On this cable reel, 120 m of 7 mm tether is wound on a drum. Design the cylinder that it lies on; 300 a year, outdoors.

Datum: the drum's axis and the middle of its length.
- Two flanges, 330 mm across, clamp the cylinder's ends at ±110.
- Four tie rods pull the flanges together. They are 12 mm thick, with their centres on a 224 mm circle, and run inside the cylinder.
- The tether's inner end passes through a rubber grommet, which needs an 11 mm hole 96.5 mm from the middle, to a clamp inside.

The worst case is hauling back a dead crawler: the tether is then wound at 220 N, layer on layer, 7 mm a turn. The winding must stay clear of the flanges' rims.

The tie rods' outer sides lie 118 mm from the axis. A tube of 236 mm bore rests on them and is centred without any machining. So the core is a sawn length of 6061 tube, 244 mm outside, 220 mm long, with one drilled hole.

Each layer holds 31 turns. Five layers at a mean radius of about 138 mm take 155 x 2 x pi x 0.138 = 134 m, enough for the 120 m, and end about 12 mm below the flanges' rims where the layers nest, and 165 - 122 - 5 x 7 = 8 mm below them where the turns cross.

Five layers wound at 220 N press with 5 x 220 / (7 x 122) = 1.29 MPa. In the 4 mm wall that makes 1.29 x 120 / 4 = 39 MPa, well within the alloy's strength. A shell this thin buckles before it yields, though, and the rods back it in only four places. Under even pressure, a true tube with both ends held round gives way at about 0.88 x 69000 x (4 / 120)^2.5 x 120 / 220 = 6.7 MPa, five times the load. A 2 mm wall on the same bore is strong enough against yielding, but it buckles at 0.88 x 69000 x (2 / 119)^2.5 x 119 / 220 = 1.2 MPa, less than the 1.31 MPa that the winding puts on a tube of that size. The grommet must suit the 4 mm wall: its designer is asked for one with a 4 mm groove, for the same 11 mm hole. A full winding under load still has to be tested.

The model, in OpenSCAD:

```openscad
// Drum core.

$fn = 360;

SPOOL_Y = 110;
CORE_R = 122;
CORE_WALL = 4;  // 2 would buckle under a full winding

CLAMP_H = 27;
GROMMET_HOLE = 11;
ANCHOR_Y = SPOOL_Y - CLAMP_H / 2;

eps = 0.1;

module annulus(inside, outside) {
    difference() {
        circle(d = outside);
        circle(d = inside);
    }
}

module drum_core() {
    difference() {
        linear_extrude(height = 2 * SPOOL_Y, center = true)
            annulus(2 * (CORE_R - CORE_WALL), 2 * CORE_R);

        // right through the curved wall
        translate([-CORE_R - eps, 0, ANCHOR_Y])
            rotate([0, 90, 0])
                cylinder(h = CORE_WALL + 2 + eps, d = GROMMET_HOLE);
    }
}

drum_core();
```
